In each stage of a multistage pump, water leaves the impeller's rim and has to reach the chamber's wall without falling into the dead room beside the impeller. Design the ring-shaped floor that carries it there.

Heights count from the chamber's lower edge:
- The chamber's bore is 234 mm. Your part is fixed in it.
- The impeller turns at 2975 rpm and is 169 mm across. At its rim the water's lower boundary is at 68.2 mm, and the water rises 1 mm for every 1.6 mm outward.
- Guide vanes start at 98 mm and end at a radius of 110 mm.

The dead room below is open to the stage round the impeller's rim, so the pressure on both sides is nearly equal. The water is clean, up to 80 °C, and sometimes chlorinated. Six per pump, 9,000 a year.

With nearly equal pressure above and below, this floor only steers water, and 1 mm sheet is enough. At 9,000 a year a drawing tool pays: the sheet is drawn as a bowl and its bottom pierced out. Chlorinated water calls for 316.

The hole is 172 mm across and leaves 1.5 mm round the spinning impeller. Over that gap the water rises 1.5 / 1.6 = 0.9 mm, from 68.2 to 69.1 mm. The dish's inner edge lies at 69 mm, so the stream meets no step.

From a radius of 89 mm the floor climbs at the water's own slope, 1 in 1.6, out to the wall. There it turns up into a straight rim about 12 mm high. With 0.03 mm radial play, the rim centres the dish in the chamber and lies close enough to be welded to it. It ends outside the guide vanes' radius, so it can pass their lower edges.

CAD program (CadQuery, mm):

```python
"""Chamber dish. z = 0 is the floor's upper face at the hole, 69 mm above the chamber's lower edge."""

import math
import cadquery as cq

THIN_SHEET = 1
SLOPE = 1.6  # of the flow out of an impeller: outward for each step up
CHAMBER_R = 120
CHAMBER_T = 3
IMPELLER_R = 84.5
DISH_KNEE = 89
DISH_RIM = CHAMBER_R - CHAMBER_T - THIN_SHEET - 0.03
DISH_HOLE = IMPELLER_R + 1.5
DISH_TOP = 31
BEND_R = 4  # inside the dish

thickness = THIN_SHEET
inner, outer = BEND_R, BEND_R + thickness

# Both bends have one centre for the two sides of the sheet
rise = math.atan(1 / SLOPE)
upright = math.pi / 2
knee = (DISH_KNEE - BEND_R * math.tan(rise / 2), BEND_R)
wall = (
    DISH_RIM - BEND_R,
    (DISH_RIM - DISH_KNEE) / SLOPE + BEND_R * math.tan((upright - rise) / 2),
)


def on_bend(centre, radius, angle):
    """The point of a bend at this angle from straight down."""
    return (centre[0] + radius * math.sin(angle), centre[1] - radius * math.cos(angle))


result = (
    cq.Workplane("XZ")
    .moveTo(DISH_HOLE, 0)
    # inside, from the hole up to the rim
    .lineTo(*on_bend(knee, inner, 0))
    .threePointArc(on_bend(knee, inner, rise / 2), on_bend(knee, inner, rise))
    .lineTo(*on_bend(wall, inner, rise))
    .threePointArc(on_bend(wall, inner, (rise + upright) / 2), on_bend(wall, inner, upright))
    .lineTo(DISH_RIM, DISH_TOP)
    # outside, back down to the hole
    .lineTo(DISH_RIM + thickness, DISH_TOP)
    .lineTo(*on_bend(wall, outer, upright))
    .threePointArc(on_bend(wall, outer, (rise + upright) / 2), on_bend(wall, outer, rise))
    .lineTo(*on_bend(knee, outer, rise))
    .threePointArc(on_bend(knee, outer, rise / 2), on_bend(knee, outer, 0))
    .lineTo(DISH_HOLE, -thickness)
    .close()
    .revolve(360, (0, 0, 0), (0, 1, 0))
)
```
